Inside a robot's elbow, eight plug connectors must stand in reach of a fitter's fingers, so that each motor can be changed with its lead.

Given:
- Four motor connectors, bodies 14 x 10 mm, and four encoder connectors, 10 x 7 mm. All snap into a panel 1.9 to 2 mm thick, in holes 0.2 mm larger than the body. Their flanges stand 1.2 mm over above and below, and each plug has a latch 2 mm high on top.
- Two M3 threads, 34 mm apart, in a flat aluminium face.
- Room: 80 mm along the line of the threads and 55 mm above the face.

Plugs are pushed and pulled with up to 40 N, square to the panel. The place is dry and closed, but the arm shakes. Quantity: 400 a year.

The connectors fix the panel's thickness, so 1.9 mm sheet steel it is: laser cut with all its holes, folded once and zinc plated.

The bracket is an L, 74 mm wide and 35 mm high on a foot with 16 mm of flat. The motor connectors sit in the lower row, 13 mm up, and the encoders' at 28 mm. That leaves 4.5 mm between a motor plug's latch and the encoder body above it. At 17 mm pitch there are 2.8 mm of steel between the large cut-outs, and the lowest edge stays 4 mm clear of the bend.

The weakest section crosses the lower row, where 74 - 4 x 14.2 = 17.2 mm of steel is left. A 40 N push on an encoder plug acts 20 mm above it: 40 x 20 / (17.2 x 1.9² / 6) = 77 MPa, well below yield for mild steel.

The two screws go in first, because the plugs then stand over the foot.

CAD program (FreeCAD, mm):

```python
"""Connector bracket."""

import math
import FreeCAD as App
import Part
from FreeCAD import Vector

CLEAR = {3: 3.4, 4: 4.5, 5: 5.5, 6: 6.6, 8: 9, 10: 11, 16: 18}  # clearance holes
# keyed and latched, six poles: wide, high
MOTOR_PLUG = (14, 10)
ENCODER_PLUG = (10, 7)
BOX_T = 1.9
BOX_R = 2
RACK = (74, 16, 35)
RACK_SCREWS = 34
RACK_PITCH, RACK_ROWS = 17, (13, 28)  # its four motor connectors, and the encoders' above them

RACK_HOLES = [(side * RACK_SCREWS / 2, 5 - RACK[1]) for side in (1, -1)]
BEND_OUT = BOX_R + BOX_T

RACK_PLACES = {kind: [((1.5 - k) * RACK_PITCH, height) for k in range(4)] for kind, height in zip((MOTOR_PLUG, ENCODER_PLUG), RACK_ROWS)}  # J3, J6, J5, J4

half, foot, top = RACK[0] / 2, RACK[1], RACK[2]


def point(y, z):
    """A point of the sheet's profile, at the bracket's left end."""
    return Vector(-half, y, z)


def bend(r):
    """The middle of the bend's arc of radius r."""
    return point(r * math.sin(math.pi / 4), BEND_OUT - r * math.cos(math.pi / 4))


# the folded sheet: foot, bend and wall
profile = Part.Wire([
    Part.LineSegment(point(-foot, 0), point(0, 0)).toShape(),
    Part.Arc(point(0, 0), bend(BEND_OUT), point(BEND_OUT, BEND_OUT)).toShape(),
    Part.LineSegment(point(BEND_OUT, BEND_OUT), point(BEND_OUT, top)).toShape(),
    Part.LineSegment(point(BEND_OUT, top), point(BOX_R, top)).toShape(),
    Part.LineSegment(point(BOX_R, top), point(BOX_R, BEND_OUT)).toShape(),
    Part.Arc(point(BOX_R, BEND_OUT), bend(BOX_R), point(0, BOX_T)).toShape(),
    Part.LineSegment(point(0, BOX_T), point(-foot, BOX_T)).toShape(),
    Part.LineSegment(point(-foot, BOX_T), point(-foot, 0)).toShape(),
])
bracket = Part.Face(profile).extrude(Vector(2 * half, 0, 0))

cutters = []
for (wide, high), places in RACK_PLACES.items():
    w, h = wide + 0.2, high + 0.2
    for x, z in places:
        cutters.append(Part.makeBox(w, BOX_T + 2, h, Vector(x - w / 2, BOX_R - 1, z - h / 2)))
for x, y in RACK_HOLES:
    cutters.append(Part.makeCylinder(CLEAR[3] / 2, BOX_T + 2, Vector(x, y, -1)))

result = bracket.cut(Part.makeCompound(cutters))
Part.show(result)
```
